Inside each universal joint of a small rover's driveline sits a cross piece that lets the joint bend both ways. That piece is yours.

One shaft ends in a 10 mm ball with a 5.00 mm bore straight through its centre, at right angles to the shaft. A 2.6 mm slot splits the ball across that bore. The ball works inside a cup bored 10.6 mm. A hardened 2.005 mm pin, pressed into the cup, crosses the centre at right angles to both the ball's bore and the shaft. Your piece fills the bore, turns in it, and turns on the pin.

The worst joint carries 2.1 N m at a motor stall and runs at up to 28°, so both pivots rock once per turn. It is greased but open to dust. With eight joints per rover we need 40 a year.

All the torque passes through a 2 mm pin hole, so surface pressure decides this piece. Each half of the hole is about 2.5 mm long, and the halves push in opposite directions with a lever of about 2.5 mm. At 2.1 N m that is roughly 850 N on 2.5 × 2 mm, or 170 N/mm², with rocking. Soft steel would wear there, so I use O1 tool steel, hardened right through to 58 HRC.

It is turned from bar, its pin hole reamed while soft, then hardened and ground outside. The diameter is 4.95 mm, 0.05 under the ball's bore, and the hole is 2.07 mm for a running fit on the pin. Grease fills both gaps.

The length is 7.6 mm. Its end corners then lie 4.4 mm from the centre, inside the 5 mm radius of the ball, so they never scrape the cup. Broken edges of 0.3 mm help it into the bore.

The model, in CadQuery:

```python
"""Barrel."""

import cadquery as cq

BARREL_D = 5
PIN_D = 2
C = 0.3

BARREL_PIN_HOLE = PIN_D + 0.07

barrel = (
    cq.Workplane("XY")
    .circle((BARREL_D - 0.05) / 2)
    .extrude(3.8, both=True)
    .faces("|Z")
    .edges()
    .chamfer(C)
)
pin_hole = cq.Workplane("XZ").circle(BARREL_PIN_HOLE / 2).extrude(3, both=True)

result = barrel.cut(pin_hole)
```
